We need a rail across the port side of a wafer sorter, under the rear edge of its fan filter unit. It ties two posts 920 mm apart and backs the fascia.

Take the cabinet's middle, the rail's underside and its outer face as datum. Each post has one M8 clearance hole, 22.5 up and 22.5 in. The filter's seat lies 45 up and laps the rail from 29 in to its inner edge at 45; allow 25 kg, evenly spread. The fascia lies flat on the outer face and has M5 holes at x -405, 0 and 405, 22.5 up.

Four leads climb behind the fascia to a screen and a lamp tower. With the fascia on one side and the filter on the other, they have no way round the rail. They run 22.5 in: one of 7 mm at x 0, two of 3 mm at x ±14, and one of 5 mm at x 340.

Build rate is 40 machines a year, one rail each.

A single-cell profile is enough: 45 x 45 in 6063-T6, extruded, sawn to 920 and anodised. One M8 thread in the core at each end joins it to the posts.

The leads go straight through the rail, in a 10 mm hole for the screen's and 6 mm holes for the other three. The larger hole ends 1.5 short of the filter seat's edge, so the seat doesn't cover it.

The fascia's three M5 threads enter the level web from outside. The middle one, core hole included, reaches 10.8 in, and the 10 mm hole begins at 17.5, so they don't meet.

Under 25 kg, the outer walls alone sag 5 x 245 x 920³/(384 x 70,000 x 149,000) = 0.24 mm. At the 10 mm hole, which is the weakest section, the stress is 28,200 x 22.5/122,000 = 5 N/mm².

CAD program (OpenSCAD, mm):

```openscad
// Top rail, drawn where it stands in the cabinet: x from the cabinet's middle,
// underside at z = 1615, outer face at y = 650, and inward is -y.

$fn = 96;
EPS = 0.01;

SIDES = [-1, 1];
M5_PITCH = 0.8;
M8_PITCH = 1.25;

WIDTH = 1100;
DEPTH = 650;
CELL = 45;
PROFILE_WALL = 3;
PROFILE_WEB = 8;
PROFILE_R = 2;
VOID_R = 1;
CORE_D = 6.8;
SIDE_X = WIDTH / 2;
INNER_X = SIDE_X - 2 * CELL;
FAR_Y = DEPTH - CELL / 2;
FRAME_TOP = 1660;
TOP_RAIL_Z = [FRAME_TOP - CELL, FRAME_TOP];
MID_Z = (TOP_RAIL_Z[0] + TOP_RAIL_Z[1]) / 2;
JOINT_FLOOR = 7;
END_SCREW_LENGTH = 25;

PANEL_T = 2;
FASCIA_SCREW_LENGTH = 10;
FASCIA_SCREW_X = [-405, 0, 405];
LEAD_HOLE_D = 6;
FRONT_SCREEN_X = 0;
FRONT_TOWER_X = 340;
USB_LEAD_X = [FRONT_SCREEN_X - 14, FRONT_SCREEN_X + 14];
TOP_RAIL_WAYS = [
    [10, [FRONT_SCREEN_X]],
    [LEAD_HOLE_D, [USB_LEAD_X[0], USB_LEAD_X[1], FRONT_TOWER_X]]
];

// The thread runs 1.5 pitches past the screw's tip.
function thread_depth(length, grip, pitch) = length - grip + 1.5 * pitch;

// A hole along +z, open at z = 0.
module hole(d, depth) {
    translate([0, 0, -EPS])
        cylinder(d = d, h = depth + EPS);
}

// Tapped hole: the core hole runs 2 pitches further than the thread.
module tap(d, pitch, length, grip) {
    depth = thread_depth(length, grip, pitch);
    hole(d, depth);
    hole(d - pitch, depth + 2 * pitch);
}

module voids() {
    inside = CELL - 2 * PROFILE_WALL;
    offset(r = VOID_R) offset(delta = -VOID_R)
        difference() {
            square(inside, center = true);
            square([CELL, PROFILE_WEB], center = true);
            square([PROFILE_WEB, CELL], center = true);
            circle(PROFILE_WEB / 2 + CORE_D + 1, $fn = 4);
        }
}

// A closed extrusion: a cored hub, and webs on both middle lines, which take the screws.
module profile_section() {
    difference() {
        offset(r = PROFILE_R)
            square(CELL - 2 * PROFILE_R, center = true);
        voids();
        circle(d = CORE_D);
    }
}

difference() {
    translate([-INNER_X, FAR_Y, MID_Z])
        rotate([90, 0, 90])
            linear_extrude(2 * INNER_X)
                profile_section();

    // An M8 thread in each end, for the screw that comes through the post.
    for (side = SIDES)
        translate([side * INNER_X, FAR_Y, MID_Z])
            rotate([0, -90 * side, 0])
                hole(8, thread_depth(END_SCREW_LENGTH, JOINT_FLOOR, M8_PITCH));

    for (way = TOP_RAIL_WAYS, x = way[1])
        translate([x, FAR_Y, TOP_RAIL_Z[0]])
            hole(way[0], CELL + EPS);

    for (x = FASCIA_SCREW_X)
        translate([x, DEPTH, MID_Z])
            rotate([90, 0, 0])
                tap(5, M5_PITCH, FASCIA_SCREW_LENGTH, PANEL_T);
}
```
